Behind its rear bearing, a servo motor's shaft ends in a thin tail. The hub to be designed carries a glass code disc and a small magnet on that tail. Datum: the shoulder where the tail begins, and the shaft axis; rearward positive, mm.

- Tail: 7.99 across, 7.2 long, with a flat 3.4 from the axis, centred at 3.7. The shoulder is 14 across.
- Disc: 44 outside, 14 bore, 1 thick, front face at 8.9. It is shifted sideways by up to 0.15 until its track runs true, then bonded.
- Magnet: 10 across, 2 thick, on the axis, rear face at 10.9. A sensor behind it counts turns, so the hub must not disturb its field.
- A board lies at 13.4; the opening round the hub is 46 across.
- Up to 6000 r/min, frequent reversals.
- 30,000 a year.

Aluminium 6061-T6 leaves the magnet's field alone and adds little inertia. The hub is turned, with bore and disc seat cut in one chucking so that the disc lies square to the shaft.

The bore is 8.01, a close slide on the tail, and the front face stops on the shaft's shoulder, which sets the disc's height. A 3 mm cross hole takes a set screw onto the tail's flat. The 16 mm body gives that screw its length without standing out.

The disc rests on a 21.5 mm flange, 1.5 thick, which is the bonding face. The pilot above it is 13.7 across, leaving the 0.15 all round for centring. A pocket 10.04 across and 2 deep in the pilot holds the magnet flush, on a ledge round the bore that lies 1.7 beyond the tail's end.

The part in build123d (millimetres):

```python
"""Encoder hub. Z is the shaft's axis, rearward positive; the shoulder where the tail begins lies at z = 98.6."""

from build123d import *

TAIL_D = 8
TAIL_START = 98.6
GLUE = 0.02
HUB_D, HUB_FLANGE_D, HUB_FLANGE_T, HUB_PILOT_H = 16, 21.5, 1.5, 2
DISC_Z = 107.5
DISC_BORE = 14
CENTRING_ROOM = 0.15  # all round the pilot: the disc is shifted on the fixed hub until its track runs true within 0.003, and is bonded there
SET_SCREW_Z = 102.3
TURN_MAGNET_D, TURN_MAGNET_T = 10, 2


def section(points):
    """A turned section from (diameter, z) corners."""
    with BuildSketch(Plane.XZ) as s:
        Polygon(*[(d / 2, z) for d, z in points], align=None)
    return s.sketch


HUB_END = DISC_Z + HUB_PILOT_H
HUB_PILOT_D = DISC_BORE - 2 * CENTRING_ROOM
HUB_OUTSIDE = [(HUB_D - 0.6, TAIL_START), (HUB_D, TAIL_START + 0.3), (HUB_D, DISC_Z - HUB_FLANGE_T), (HUB_FLANGE_D, DISC_Z - HUB_FLANGE_T), (HUB_FLANGE_D, DISC_Z),
               (HUB_PILOT_D, DISC_Z), (HUB_PILOT_D, HUB_END - 0.3), (HUB_PILOT_D - 0.6, HUB_END)]
HUB_INSIDE = [(TURN_MAGNET_D + 0.6, HUB_END), (TURN_MAGNET_D + 2 * GLUE, HUB_END - 0.3), (TURN_MAGNET_D + 2 * GLUE, HUB_END - TURN_MAGNET_T),
              (TAIL_D + 0.01, HUB_END - TURN_MAGNET_T), (TAIL_D + 0.01, TAIL_START + 0.5), (TAIL_D + 1, TAIL_START)]

with BuildPart() as p:
    revolve(section(HUB_OUTSIDE + HUB_INSIDE), Axis.Z)
    with Locations(Plane.YZ.offset(HUB_D / 2) * Pos(0, SET_SCREW_Z)):
        Hole(1.5, HUB_D / 2)

result = p.part
```
